Users want to watch 24 tubes shake on a 3 mm circle at 1,800 rpm, an acceleration of 53 m/s², under a lid that opens with 20 N at most and stays open at 105°. In mm from the middle of the flat 160×102 collar it shuts on, y to the rear, 3 mm pins lie at y 55, 3 up, in forks 4.4 wide at x ±64, with rests 13.6 behind the pins and 1.6 above them; 10 wide spring catches at x ±39 have barbs whose undersides ramp from y −48.6, 0.8 up, to y −49.6, 2.6 up; locators stand at x ±77.9; a 152×94 surround reaches 11 up and the tube caps 22.5. There is 61 mm of height free above the collar, the block beneath runs at 4 to 95 °C, cleaning is with 70% ethanol, and output is 1,500 a year.

Smoked polycarbonate still shows the tubes and bears the heat of a 95 °C block; a polished injection mould gives the hood its form. With 2 mm walls, also round the hollow finger grip, it weighs about 80 g, so shaking loads hinge and catches with only 0.08 × 53 = 4.2 N. The lower edges of the two front slots lie 2 mm above the rim. There they meet the catches' ramps and keep them bent 0.4 mm, which draws the lid down and takes up the play of its 3.1 mm pivot holes. The side walls pass the locators with 0.07 mm to spare at the rim, so the lid can hardly shift sideways. Its centre of mass lies about 55 mm in front of the pivot and 25 mm above it, so it passes the balance point at about 66° and its own weight holds it at 105°. The grip stands 4 mm proud of the front, for the fingers.

CAD program (CadQuery, mm):

```python
"""Lid."""

import math

import cadquery as cq


def pairs(*places):
    """Each place and its mirror image."""
    return [(side * x, *rest) for x, *rest in places for side in (-1, 1)]


LID, LID_H, LID_LEAN, LID_R, THIN, GRIP = (160, 102), 40, 8, 11, 2, (30, 28, 4)
DRAFT = 4
CATCH_X, CATCH_W, CATCH_Z, CATCH_SLOT = 39, 10, 2, 3.4
HINGE_X = 64
PIVOT = (55, 3)
KNUCKLE_W = 4
PIN_D = 3


def trapezoid(width, height, lean):
    """Corners of a trapezoid standing on the x axis, its sides leaning inward."""
    low = width / 2
    high = low - height * math.tan(math.radians(lean))
    return [(-low, 0), (low, 0), (high, height), (-high, height)]


def arch(size, height, lean, radius, edge_r, inset):
    """A box with leaning sides, round shoulders and softened ends, so far under its outside."""
    ends = (
        cq.Workplane("YZ", origin=(-size[0], 0, 0))
        .polyline(trapezoid(size[1] - 2 * inset, height + 1, DRAFT))
        .close()
        .extrude(2 * size[0])
    )
    return (
        cq.Workplane("XZ", origin=(0, size[1], 0))
        .polyline(trapezoid(size[0] - 2 * inset, height - inset, lean))
        .close()
        .extrude(2 * size[1])
        .edges("|Y and >Z")
        .fillet(radius - inset)
        .intersect(ends)
        .edges()
        .filter(lambda e: abs(e.Center().y) > 1 and e.Center().z > 1)
        .fillet(edge_r - inset)
    )


def lid_form(inset):
    """The hood of the lid with the finger grip on its front."""
    grip = arch((GRIP[0], 20), GRIP[1], 1.5, 5, 2.5, inset)
    return arch(LID, LID_H, LID_LEAN, LID_R, 3.5, inset).union(
        grip.translate((0, 10 - LID[1] / 2 - GRIP[2], 0))
    )


drilled = True

outside, room = lid_form(0), lid_form(THIN)

knuckle = (
    cq.Workplane("XY")
    .placeSketch(cq.Sketch().rect(KNUCKLE_W, 9).vertices().fillet(0.5))
    .extrude(2 * PIVOT[1] + 0.3, taper=1)
)
lid = outside
for x, y in pairs((HINGE_X, PIVOT[0] - 1.2)):
    lid = lid.union(knuckle.translate((x, y, 0)))

lid = lid.cut(room)

catch_slots = (
    cq.Workplane("XY", origin=(0, 0, CATCH_Z))
    .pushPoints(pairs((CATCH_X, -LID[1] / 2)))
    .box(CATCH_W + 1, 3 * THIN, CATCH_SLOT, centered=(True, True, False))
)
lid = lid.cut(catch_slots)

if drilled:
    pin_hole = (
        cq.Workplane("YZ", origin=(-LID[0] / 2, 0, 0))
        .center(*PIVOT)
        .circle((PIN_D + 0.1) / 2)
        .extrude(LID[0])
    )
    lid = lid.cut(pin_hole)

result = lid
```
